Sliding ±5 mm in a 22 mm bore, this piston core links air pressure to a gripper jaw and to a pinion that keeps two jaws in step; 3,000 are needed a year. From its centre, a 4.99 mm drive pin with an M3 tip rises to the jaw, its shoulder 1 mm below the axis, and an 18-tooth, module 0.8 pinion, 9 mm wide, has its axis 16 mm to one side, with a switch sensing a 5 x 2 mm magnet on the other side; sealed heads with 8 mm pilots and M5 stems screw into both ends, add 5 mm each with their bumpers, and meet stops 50.6 mm apart. Thrust is 304 N at 8 bar, a blocked jaw puts 510 N on the pin 16.2 mm above the axis, and the air may be moist and unoiled.

Stops 50.6 mm apart, less 10 mm of stroke and 10 mm of heads and bumpers, set the length at 30.6 mm. Stainless 420 resists moist air and still hardens for the rack teeth. The piston is turned, then milled, and the rack is cut into a 24 mm flat. Nine tooth gaps span about 22 mm, enough for ±5 mm of travel.

The drive pin pushes well above the axis and tries to tip the piston. Guide rings therefore sit in grooves as far apart as the piston's length allows, 26.5 mm. Tipping by a blocked jaw loads each with 510 × 16.2 / 26.5 = 312 N. The body is 21.7 mm in diameter, so the rings touch the bore and the steel does not.

A flat 10.2 mm above the axis gives the pin's hole a square mouth. The magnet pocket faces away from the rack, toward the switch.

The model, in build123d:

```python
"""Piston. Axis along y, rack toward -x, drive pin up, magnet toward the switch groove."""

import math
from build123d import *

BORE_X = 16
REAM_STOCK, REAM_ROOM = 0.2, 0.6  # a reamed hole is drilled so much smaller and deeper
EDGE = 0.3
DRIVE_PIN_D = 5
DRIVE_PIN_FOOT = -1
TIP_D = 3
TIP_THREAD = 5.5
PISTON_D, PISTON_L = 21.7, 30.6
GUIDE_ROOT_D = 18.9
GUIDE_SEAT_W = 2.5
RACK_FLAT_L = 24  # between the guide rings
PIN_LAND, PIN_LAND_W = 10.2, 8  # flat for the drive pin's hole
MAGNET_SEAT_D = 5.2
MAGNET_FLOOR = 8.2
PILOT_D, PILOT_DEPTH, STEM_THREAD = 8, 3.2, 6.8
GUIDE_Y = (RACK_FLAT_L + GUIDE_SEAT_W) / 2
STEM_D = 5
MODULE, TEETH, PRESSURE_ANGLE, RACK_GAPS = 0.8, 18, 20, 9
BACKLASH = 0.03  # in each mesh, half from the rack and half from the pinion
PITCH_R = MODULE * TEETH / 2
RACK_PITCH_X = BORE_X - PITCH_R
ON_BASE = (Align.CENTER, Align.CENTER, Align.MIN)
HANGING = (Align.CENTER, Align.CENTER, Align.MAX)
SIDES = (1, -1)
PITCHES = {2: 0.4, 3: 0.5, 4: 0.7, 5: 0.8, 6: 1}


def tan(degrees):
    return math.tan(math.radians(degrees))


def tap_drill_depth(d, thread):
    return thread + 1.6 * PITCHES[d]


def lead_in(d):
    """The chamfer at the mouth of a hole, from z = 0 downward."""
    with BuildPart() as mouth:
        Cone(d / 2 - EDGE, d / 2 + EDGE, 2 * EDGE, align=HANGING)
    return mouth.part


def drilled(d, depth, point=140):
    """A blind hole with its drill point, from z = 0 downward."""
    with BuildPart() as hole:
        with BuildSketch(Plane.XZ):
            Polygon((0, 0), (0, -depth - d / 2 / tan(point / 2)), (d / 2, -depth), (d / 2, 0), align=None)
        revolve(axis=Axis.Z)
    return hole.part


def tapped(d, thread):
    """A blind tapped hole and its core hole, from z = 0 downward."""
    with BuildPart() as hole:
        add(drilled(d - PITCHES[d], tap_drill_depth(d, thread)))
        Cylinder(d / 2, thread, align=HANGING)
    return hole.part


pitch, depth = math.pi * MODULE, 1.25 * MODULE
gap = (pitch + BACKLASH) / 4
stem_hole, tip_hole = tapped(STEM_D, STEM_THREAD), tapped(TIP_D, TIP_THREAD)
with BuildPart() as piston:
    with BuildSketch() as profile:
        Rectangle(PISTON_D / 2, PISTON_L, align=(Align.MIN, Align.CENTER))
        chamfer(profile.vertices().group_by(Axis.X)[-1], EDGE / 2)
        with Locations(*[(GUIDE_ROOT_D / 2, end * GUIDE_Y) for end in SIDES]):
            Rectangle(PISTON_D, GUIDE_SEAT_W, align=(Align.MIN, Align.CENTER), mode=Mode.SUBTRACT)
    revolve(axis=Axis.Y)
    with BuildSketch():
        with Locations((-RACK_PITCH_X - MODULE, 0)):
            Rectangle(PISTON_D, RACK_FLAT_L, align=(Align.MAX, Align.CENTER))
        with Locations((-RACK_PITCH_X, 0)):
            with GridLocations(0, pitch, 1, RACK_GAPS):
                root, tip = gap - depth * tan(PRESSURE_ANGLE), gap + depth * tan(PRESSURE_ANGLE)
                Polygon((depth, -root), (depth, root), (-depth, tip), (-depth, -tip), align=None)
    extrude(amount=PISTON_D, both=True, mode=Mode.SUBTRACT)
    with Locations(*[Plane((0, end * PISTON_L / 2, 0), z_dir=(0, end, 0)) for end in SIDES]):
        Cylinder(PILOT_D / 2, PILOT_DEPTH, align=HANGING, mode=Mode.SUBTRACT)
        add(lead_in(PILOT_D), mode=Mode.SUBTRACT)
        with Locations((0, 0, -PILOT_DEPTH)):
            add(stem_hole, mode=Mode.SUBTRACT)
    with Locations((0, 0, PIN_LAND)):
        Box(PISTON_D, PIN_LAND_W, PISTON_D, align=ON_BASE, mode=Mode.SUBTRACT)
        Cylinder((DRIVE_PIN_D - REAM_STOCK) / 2, PIN_LAND - DRIVE_PIN_FOOT, align=HANGING, mode=Mode.SUBTRACT)
        Cylinder(DRIVE_PIN_D / 2, PIN_LAND - DRIVE_PIN_FOOT - REAM_ROOM, align=HANGING, mode=Mode.SUBTRACT)
        add(lead_in(DRIVE_PIN_D), mode=Mode.SUBTRACT)
    with Locations((0, 0, DRIVE_PIN_FOOT)):
        add(tip_hole, mode=Mode.SUBTRACT)
    with BuildSketch(Plane.YZ.offset(MAGNET_FLOOR)):
        Circle(MAGNET_SEAT_D / 2)
    extrude(amount=PISTON_D, mode=Mode.SUBTRACT)

result = piston.part
```
